Between the back shell of a prosthetic hand and its four knuckles a cover must close the gap, over the finger drives, for 300 hands a year. From the wrist axis at the collar's front (x toward the fingers, y toward the little finger, z out of the back), the knuckle pivots are at (95, −26, 4.5), (96, −8, 5.5), (95, 10, 5) and (92.5, 28, 3), turned −2, 0, 1 and 3° toward the little finger; their caps are 11 mm wide and reach 12.7 mm behind the pivots, and 10 mm motors lie behind them, topping out 7.5 mm above each pivot's height. The back shell ends on a curve between x 73 and 76.5, where the hand's back stands at z 17, falling to z 15 at x 82.5 and rounded off from there to z 11 at x 87; the palm cover meets it at z −3, with M2 screws coming up at (81.5, −16.8) and (81.5, 18.3), and the little knuckle's outer screw must stay reachable.

Four scallops at four angles with tunnels behind them would need a costly mould. At 300 a year the fairing is sintered in PA12, then smoothed and lacquered gloss black.

It carries on the hand's outer surface from 0.3 mm ahead of the back shell to x 87. Its wall back to the shell is about 1.6 mm, and up to 1.9 mm at the hand's rounded shoulders; across the back it thins to 1.3 mm at x 78.3, and to about 0.9 mm under the middle dip. There it juts only 1.5 mm from the solid part, so it is stiff enough. Ahead of x 78.3 it is solid except for what the fingers need, which gives the screws something to hold.

Each scallop is 11.6 mm wide and stops 0.3 mm behind its cap, so the caps stand clear all round. The tunnels leave 0.3 mm round the motors. The little finger's side is cut away, which leaves its screw in reach.

Between the knuckles, three dips of 5 mm radius slope down toward the fingers. From below, two 3 mm holes, 4.5 mm deep, take M2 inserts 3 mm long and leave room for the screws' ends.

CAD program (CadQuery, mm):

```python
"""Knuckle fairing."""

import math
import cadquery as cq

INSERT_D, INSERT_L = 3, 3
PLATE_FRONT = 3.5
PALM_ROWS = [(PLATE_FRONT, -24.6, 23.5, -23.2, 23.2, 2, 2, 0, 0), (7, -29.2, 24.2, -22.7, 22.7, 1.9, 1.88, 0, 0), (12, -34, 26.8, -22.2, 22.2, 2.1, 2.12, 0, 0),
             (20, -37, 31.2, -21, 21.8, 2.5, 2.8, -0.5, 0), (32, -38.2, 34, -18, 21, 2.9, 4, -1, 0.1), (45, -38.5, 35.3, -15.2, 20, 3.2, 6, -1, 0.6),
             (60, -38, 36, -14.6, 18.6, 3.6, 7, -1, 1.1), (75, -35.8, 36.6, -14.6, 16.8, 4.2, 7, -1, 1.6), (87, -33.8, 36.2, -14.6, 15, 4.6, 7, -1, 1.8)]
PALM_NOSE, SHELL_WALL, PARTING, ROOM_END = 4.5, 1.6, -3, 78.3
FURROWS, FURROW_W = (-17, 19), 5.5
SEAM = [(73.5, -45), (74, -27), (76.5, -8), (76.5, 15), (73.3, 24), (73, 45)]
SEAM_GAP = 0.3
VALLEYS, VALLEY_X, VALLEY_R, VALLEY_SLOPE = [(-16.8, 12.5), (0.8, 14.2), (18.4, 12.6)], 83, 5, 20  # y and floor of the fairing's dips between the knuckles
COVER_SCREWS = [(81.5, -16.8), (81.5, 18.3)]  # two into the fairing
MODULE = 0.5
PINION_TEETH = 17
WHEEL_TEETH = 21
MOTOR_Z = MODULE * (PINION_TEETH + WHEEL_TEETH) / 2
MOTOR_D = 10
HOUSING_W = 8.4
HOUSING_UNDER = -5.5
FINGERS = {"index": (95, -26, 4.5, -2, 37.5), "middle": (96, -8, 5.5, 0, 40.5), "ring": (95, 10, 5, 1, 37.5), "little": (92.5, 28, 3, 3, 31.5)}
FINGER_DRIVE = (-52.5, 0, -7)
CAP_W = 11
CAP_REAR = -12.7
CAP_DOME = 3.5


def section(x, y0, y1, z0, z1, above, below, mid, furrow=0, count=24):
    """The outline across X at x. Fullness 2 is an ellipse, 6 nearly square."""
    y, half, edges = (y0 + y1) / 2, (y1 - y0) / 2, []
    for high, power, depth in ((z1 - mid, above, furrow), (z0 - mid, below, 0)):
        fine = []
        for k in range(401):
            turn = k * math.pi / 400
            v = y + half * math.copysign(abs(math.cos(turn)) ** (2 / power), math.cos(turn))
            rise = math.sin(turn) ** (2 / power) if 0 < k < 400 else 0
            fine.append(complex(v, mid + rise * (high - depth * sum(math.exp(-((v - f) / FURROW_W) ** 2) for f in FURROWS))))
        run = [0]
        for a, b in zip(fine, fine[1:]):
            run.append(run[-1] + abs(b - a))
        points, i = [fine[0]], 0
        for k in range(1, count):
            s = run[-1] * k / count
            while run[i + 1] <= s:
                i += 1
            points.append(fine[i] + (fine[i + 1] - fine[i]) * (s - run[i]) / (run[i + 1] - run[i]))
        points.append(fine[-1])
        ways = [cq.Vector(0, 0, math.copysign(run[-1] / count, way * high)) for way in (1, -1)]
        edges.append(cq.Edge.makeSpline([cq.Vector(x, p.real, p.imag) for p in points], tangents=ways, parameters=[float(k) for k in range(count + 1)], scale=False))
    return cq.Wire.assembleEdges(edges)


def even(rows, count):
    """Rows at even steps, on curves that pass through the given ones and never overshoot them."""
    steps = [math.hypot(b[0] - a[0], max(abs(v - u) for u, v in zip(a[1:5], b[1:5]))) for a, b in zip(rows, rows[1:])]
    rates = [[(v - u) / h for u, v in zip(a, b)] for a, b, h in zip(rows, rows[1:], steps)]
    slopes = [rates[0], *([2 * p * q / (p + q) if p * q > 0 else 0 for p, q in zip(a, b)] for a, b in zip(rates, rates[1:])), rates[-1]]
    out = []
    for i in range(count):
        s, k = i * sum(steps) / (count - 1), 0
        while k < len(steps) - 1 and s > steps[k]:
            s, k = s - steps[k], k + 1
        t, h = s / steps[k], steps[k]
        out.append([(1 + 2 * t) * (1 - t) ** 2 * a + t * (1 - t) ** 2 * h * p + t * t * (3 - 2 * t) * b + t * t * (t - 1) * h * q for a, b, p, q in zip(rows[k], rows[k + 1], slopes[k], slopes[k + 1])])
    return out


def sculpted(rows, wall=0, edge=0, sections=26):
    """A smooth solid along X through rows, or the room inside its wall. Its far end is flat with a round edge, or square."""
    if wall:
        near = [(rows[max(k - 1, 0)], rows[min(k + 1, len(rows) - 1)]) for k in range(len(rows))]
        rows = [[r[0], *(r[i] + (wall if i % 2 else -wall) * math.hypot(1, (b[i] - a[i]) / (b[0] - a[0])) for i in range(1, 5)), *r[5:]] for r, (a, b) in zip(rows, near)]
        rows[0][0] -= 0.2
        rows[-1][0] -= wall
    if edge:
        *rows, (x, y0, y1, z0, z1, above, below, mid, furrow) = rows
        droop = (mid - rows[-1][7]) / (x - edge - rows[-1][0])
        for f in (1, 0.99, 0.97, 0.93, 0.87, 0.8, 0.7, 0.6, 0.5, 0.4, 0.3, 0.2, 0.12):
            inset = edge * (1 - f)
            run = edge * math.sqrt(1 - f * f)
            drop = droop * run
            rows.append((x - edge + run, y0 + inset, y1 - inset, z0 + drop + inset, z1 + drop - inset, above, below, mid + drop, furrow))
    return cq.Workplane(obj=cq.Solid.makeLoft([section(*r) for r in even(rows, sections)]))


behind_seam = (
    cq.Workplane("XY", origin=(0, 0, -60))
    .polyline([(x + SEAM_GAP, y) for x, y in SEAM] + [(-10, SEAM[-1][1]), (-10, SEAM[0][1])])
    .close()
    .extrude(120)
    .edges(cq.selectors.BoxSelector((70, -30, -1), (80, 0, 1)))
    .fillet(40)
    .edges(cq.selectors.BoxSelector((70, 10, -1), (80, 30, 1)))
    .fillet(8)
)

palm_room = sculpted(PALM_ROWS, wall=SHELL_WALL, sections=30).intersect(
    cq.Workplane("XY").box(ROOM_END, 100, 100, centered=(False, True, True))
)

# The scallop round each knuckle, and the tunnel for its drive
scallop = (
    cq.Workplane("XY")
    .box(10 - CAP_REAR + 0.3, CAP_W + 0.6, 50, centered=(False, True, True))
    .edges("|Z")
    .fillet(CAP_DOME)
    .translate((CAP_REAR - 0.3, 0, 0))
)
floor = FINGER_DRIVE[2] + HOUSING_UNDER - 0.3
motor_z, motor_r = FINGER_DRIVE[2] + MOTOR_Z, MOTOR_D / 2 + 0.3
tunnel = (
    cq.Workplane("YZ", origin=(CAP_REAR + 4, 0, 0))
    .moveTo(-HOUSING_W / 2 - 0.4, floor)
    .lineTo(HOUSING_W / 2 + 0.4, floor)
    .lineTo(motor_r, floor + 3)
    .lineTo(motor_r, motor_z)
    .threePointArc((0, motor_z + motor_r), (-motor_r, motor_z))
    .lineTo(-motor_r, floor + 3)
    .close()
    .extrude(-16)
)
way = scallop.union(tunnel)

# The little finger's knuckle and its screw lie open at the side
cheek = (
    cq.Workplane("XZ")
    .polyline([(CAP_REAR + 2.5, 15), (CAP_REAR + 0.3, 3), (CAP_REAR + 1.5, -9), (10, -9), (10, 15)])
    .close()
    .extrude(-2 * CAP_W)
    .edges("<X")
    .fillet(20)
)

finger_ways = []
for name, (x, y, z, splay, _) in FINGERS.items():
    for tool in (way, cheek) if name == "little" else (way,):
        finger_ways.append(tool.rotate((0, 0, 0), (0, 0, 1), splay).translate((x, y, z)).val())

valley = cq.Workplane("XY").cylinder(20, VALLEY_R).rotate((0, 0, 0), (0, 1, 0), VALLEY_SLOPE - 90)
valleys = [valley.translate((VALLEY_X, y, z + VALLEY_R)).val() for y, z in VALLEYS]

screw_holes = (
    cq.Workplane("XY", origin=(0, 0, PARTING))
    .pushPoints(COVER_SCREWS)
    .circle(INSERT_D / 2)
    .extrude(INSERT_L + 1.5)
)

fairing = (
    sculpted(PALM_ROWS, edge=PALM_NOSE, sections=44)
    .intersect(cq.Workplane("XY", origin=(0, 0, PARTING)).box(200, 200, 100, centered=(True, True, False)))
    .cut(screw_holes)
    .cut(cq.Workplane("XY").newObject(valleys))
    .cut(behind_seam)
    .cut(palm_room)
    .cut(cq.Workplane("XY").newObject(finger_ways))
)

result = fairing
```
